Thirty times a year, a welded multicopter frame needs a member that holds its two upper side rails apart at the nose. The rails are 30 mm in diameter and their axes are 500 mm apart here. Going aft, they rise at 7.3° and each spreads outward at 8.3°. A vertical post of 25 mm diameter ends at each rail from below, on the same node, and is already welded when this member goes in. A 25 mm diagonal will later be welded on from below, 20 mm inboard of the left node. The offset pull of the rotor arms pushes or pulls the member lengthwise with up to 0.2 kN. It must keep water from collecting inside.

A force of 0.2 kN is next to nothing for any tube that can be welded here, so fit and mass decide. I take 6061 tube of 25 mm with a 2 mm wall. Its 145 mm² carries the force at about 1.4 MPa, and its diameter matches the posts and the diagonal, so the seams with them are between equal tubes.

Each end has to fit two neighbours at once. One hole-saw cut of 30.4 mm follows the rail, and a second of 25.4 mm clears the post, which comes only from below. The blank is sawn 6 mm short of each node, 488 mm long. That doesn't blunt the notches' tips here: the rail's cut reaches at least 8.6 mm from the node, takes the sawn face off whole and leaves edges of about 35°. The welder keeps the arc on the rail there, so that they don't burn back. Once welded, the tube is closed, so a 3 mm hole runs down through both walls at mid-length: hot air escapes during welding, and water drains afterwards.

The part in CadQuery (millimetres):

```python
"""Nose top tube. The origin is the left node; x runs to the right node, y points up and z aft."""

import cadquery as cq

RAIL_D, TUBE_D, WALL, VENT_D = 30, 25, 2, 3
NOTCH_PLAY = 0.4  # the hole saw is this much larger than the tube that a notch fits
NOTCH_TIP = 6  # a tube is sawn this much short of its node; this blunts a notch's tips on a 25 tube, but a 30 rail's notch cuts deeper
BODY_X, NOSE_X, END_Y = 345, 250, 1170
FRONT_BEND_Y = -520
NOSE_TOP_Z, TAIL_TOP_Z = 708, 1006
TAPER = (BODY_X - NOSE_X) / (END_Y + FRONT_BEND_Y)
RISE = (TAIL_TOP_Z - NOSE_TOP_Z) / (2 * END_Y)  # the upper rail's climb towards the tail
NOTCH_REACH = 100

length = 2 * NOSE_X

tube = (
    cq.Workplane("YZ", origin=(NOTCH_TIP, 0, 0))
    .circle(TUBE_D / 2)
    .circle(TUBE_D / 2 - WALL)
    .extrude(length - 2 * NOTCH_TIP)
)

# Each end is notched to the upper rail, which runs past, and to the nose post, which ends at the node
for x, taper in ((0, -TAPER), (length, TAPER)):
    rail = (
        cq.Workplane(cq.Plane(origin=(x, 0, 0), normal=(taper, RISE, 1)))
        .circle((RAIL_D + NOTCH_PLAY) / 2)
        .extrude(NOTCH_REACH, both=True)
    )
    post = (
        cq.Workplane("XZ", origin=(x, 0, 0))
        .circle((TUBE_D + NOTCH_PLAY) / 2)
        .extrude(NOTCH_REACH)
    )
    tube = tube.cut(rail).cut(post)

# A tube that is welded shut breathes and drains in the middle of its longest plain stretch
vent = (
    cq.Workplane("XZ", origin=(length / 2, 0, 0))
    .circle(VENT_D / 2)
    .extrude(TUBE_D, both=True)
)

result = tube.cut(vent)
```
